Close the top of the scrubber's nose, from the front mask up to the shoulder and in under the top plate. Datum: centre line and y = 0, the nose pointing to -y; heights are from the floor.

The mask is 1.21 mm steel. Its outside has corners at x ±70, y -458.4; x ±158, y -434.8; and x ±298, y -354, measured sharp; each is rounded to a 10 mm radius. The shoulder is at 862 mm. From y -354 forward the surface should fall at 45 degrees.

Behind, the side panels' top flanges begin at y -298.5 and reach in to x ±240. The top plate's front rim hangs down to 864 at y -298. A frame rail under it, with its top at 856.8, runs across at y -280. Mask and hood come off forwards as one. It gets wiped, and leant on now and then. Quantity: 50 a year.

One bend does it. The hood is laser-cut from 1.21 mm DC01, like the mask, folded by 45 degrees at y -354, then welded in and coated with it, so that the two look like one skin.

The sloping part's edge is cut to the mask's facets as they appear at 45 degrees, 0.1 mm inside the sheet. It drops in without trimming and leaves a fine seam for the weld. At the two ends of the bend the edge is rounded with the mask's corner and keeps the same 0.1 mm. Clipped straight at x ±293, it would stand up to 3.1 mm inside that corner and leave a small hole on each side, too wide for a plain seam in 1.21 mm sheet.

The mask has to come up to meet it. Its top edge runs level round the corner at 858.4 mm, up to 2.4 mm below the hood's underside. The mask's designer is asked to lift it to that underside between y -355.8 and -342.2. Without that a slot stays under the hood's edge on each side, and must be closed with filler rod over a copper bar and dressed flush before coating.

The level part is full width as far as y -300.4. From there it narrows to ±238, which leaves 2 mm to the side panels' flanges, and runs on as a tongue to y -262. That puts 36 mm under the top plate, so no gap shows there from above. Ahead of each side panel's flange a joint of 1.9 mm stays open to view. The tongue passes 2 mm under the rim and 4 over the rail, enough for it to slide out forwards.

CAD program (CadQuery, mm):

```python
"""Hood."""

import math
import cadquery as cq

SKIN = 1.21
BEND_R = 1.6
HALF = 298  # to the outside of a side panel
SHOULDER = 862
CORNER_Y = -354
CORNER_ANGLE, CHEEK_ANGLE = 30, 15
CREASE_X, NOSE_X = 158, 70
CREASE_Y = CORNER_Y - (HALF - CREASE_X) * math.tan(math.radians(CORNER_ANGLE))
NOSE_Y = CREASE_Y - (CREASE_X - NOSE_X) * math.tan(math.radians(CHEEK_ANGLE))
CREASE_R = 10
SEAM_Y = -300  # mask to side panel
SEAM_GAP = 0.4
HOOD_REAR_Y = -262
SHOULDER_X = 240  # inner edge of a side panel's top flange


def polar(r, degrees, x=0, y=0):
    return x + r * math.cos(math.radians(degrees)), y + r * math.sin(math.radians(degrees))


def nose_plan(inset):
    """The corners of the nose in plan, inset from the mask's outside, from its left crease round to its right crease."""
    half = []
    for (x, y), a, b in (((NOSE_X, NOSE_Y), 0, CHEEK_ANGLE), ((CREASE_X, CREASE_Y), CHEEK_ANGLE, CORNER_ANGLE)):
        half.append(polar(inset / math.cos(math.radians(b - a) / 2), (a + b) / 2 + 90, x, y))
    return [(-x, y) for x, y in half[::-1]] + half


back = (SKIN + BEND_R) * math.tan(math.radians(45 / 2))
slope = cq.Plane(origin=(0, CORNER_Y, SHOULDER), xDir=(1, 0, 0), normal=(0, -1, 1))
nose = [(x, (y - CORNER_Y) * math.sqrt(2) - SKIN) for x, y in nose_plan(SKIN + 0.1)]
root = HALF - 5  # the sloping edge ends where the mask's corner begins to round
corner_x, corner_y = HALF - CREASE_R, CORNER_Y + CREASE_R * math.tan(math.radians((90 - CORNER_ANGLE) / 2))  # centre of that rounding
half = [(HALF - SKIN, CORNER_Y + 3), (HALF - SKIN, SEAM_Y - SEAM_GAP), (SHOULDER_X - 2, SEAM_Y - SEAM_GAP), (SHOULDER_X - 2, HOOD_REAR_Y)]

# the bend between the top and the sloping edge
outer_r = BEND_R + SKIN
centre = (CORNER_Y + back, SHOULDER - outer_r)
tip = polar(back + 2, 225, CORNER_Y, SHOULDER)
bend = (
    cq.Workplane("YZ")
    .moveTo(CORNER_Y + 3, SHOULDER)
    .lineTo(*polar(outer_r, 90, *centre))
    .threePointArc(polar(outer_r, 112.5, *centre), polar(outer_r, 135, *centre))
    .lineTo(*tip)
    .lineTo(*polar(SKIN, 315, *tip))
    .lineTo(*polar(BEND_R, 135, *centre))
    .threePointArc(polar(BEND_R, 112.5, *centre), polar(BEND_R, 90, *centre))
    .lineTo(CORNER_Y + 3, SHOULDER - SKIN)
    .close()
    .extrude(HALF - SKIN, both=True)
)

sloping_edge = (
    cq.Workplane(slope)
    .polyline([(-root, -back - 2), *nose, (root, -back - 2)])
    .close()
    .extrude(-SKIN)
)

top = (
    cq.Workplane("XY", origin=(0, 0, SHOULDER))
    .polyline(half + [(-x, y) for x, y in half[::-1]])
    .close()
    .extrude(-SKIN)
)

# the ends of the bend follow the mask's rounded corners
rounding = (
    cq.Workplane("XY", origin=(0, corner_y, SHOULDER))
    .pushPoints([(corner_x, 0), (-corner_x, 0)])
    .circle(CREASE_R - SKIN - 0.1)
    .extrude(CREASE_R, both=True)
)
ends = (
    cq.Workplane("XY", origin=(0, corner_y - CREASE_R / 2, SHOULDER))
    .pushPoints([((HALF + root) / 2, 0), (-(HALF + root) / 2, 0)])
    .rect(HALF - root, CREASE_R)
    .extrude(CREASE_R, both=True)
    .cut(rounding)
)

result = bend.union(sloping_edge).union(top).cut(ends)
```
